This pivot sleeve lets a wheel-carrying beam rock by 2.4° each way on a fixed 20 mm pin between two frame walls, whose facing sides are 155.5 apart. Measured from the inner wall's face, the 12 mm beam lies from 84.5 to 96.5 and will be cut to suit the sleeve, while the wheel and caster together load the pivot with 4.4 kN at 104.5; a flanged plain bush at each end has a 23 mm body 10 long and a flange 30 across and 1.5 thick. It works indoors near the floor, and the yearly need is 600.

Drawn S355 tube of 32 outside and 22 inside comes close to the finished shape. Only the ends are turned: each gets a 23 mm seat, 14 deep, for its bush. The bore between them clears the pin by 1 mm all round.

The outside diameter follows from the bush flange. With a 0.5 chamfer, the end face is 31 across and backs the whole 30 mm flange. At 151.5 long, tube and flanges leave 1 mm of end play between the walls.

Between the middles of the bushes, the load reaches the outer one with 4.4 × 97.5/141.5 = 3.0 kN. At the beam, 58 further in, that bends the tube with 176 N m, or 70 MPa. S355 takes this and welds readily to the beam.

The model, in CadQuery:

```python
"""Rocker tube, along z from its inner end, which lies 2 from the inner wall's face."""

import cadquery as cq

HALF_W = 534
SKIN_T = 2
PLATE = 6
SIDE_T = 5
FRAME_X = HALF_W - SKIN_T
SIDE_X = FRAME_X - SIDE_T
FORK_X = 218
FORK_HALF = 82
PIN_D = 16
ROCKER_D = 20
BUSHES = {10: (12, 18, 7, 1), PIN_D: (18, 24, 12, 1), ROCKER_D: (23, 30, 11.5, 1.5)}
BUSH_SEAT, BUSH_FLANGE = ({d: sizes[k] for d, sizes in BUSHES.items()} for k in (0, 3))
FLOAT_WASHER_T = 0.8
SHOULDER_L = 10
CARRIAGE_T, BAR_T, PAD_T = 9, 9.5, 11.6  # ground from plate of 10, 10 and 12
SHIM_PACK_T = 2.5
BLOCK_H = 16
CARRIAGE_X = FORK_X + FORK_HALF + (SHOULDER_L + FLOAT_WASHER_T - CARRIAGE_T) / 2
BAR_X = CARRIAGE_X + CARRIAGE_T + BLOCK_H
RACK_X = BAR_X + BAR_T
WALL_X = RACK_X + BLOCK_H + PAD_T + SHIM_PACK_T
PRONG_X = WALL_X + PLATE
TUBE_D = 32
LEAD_IN = 0.5

TUBE_X = PRONG_X + BUSH_FLANGE[ROCKER_D] + 0.5
TUBE_L = SIDE_X + PRONG_X - 2 * TUBE_X

result = (
    cq.Workplane("XY")
    .circle(TUBE_D / 2)
    .circle(22 / 2)
    .extrude(TUBE_L)
    .faces("<Z")
    .workplane()
    .hole(BUSH_SEAT[ROCKER_D], 14)
    .faces(">Z")
    .workplane()
    .hole(BUSH_SEAT[ROCKER_D], 14)
    .faces("<Z or >Z")
    .edges()
    .chamfer(LEAD_IN)
)
```
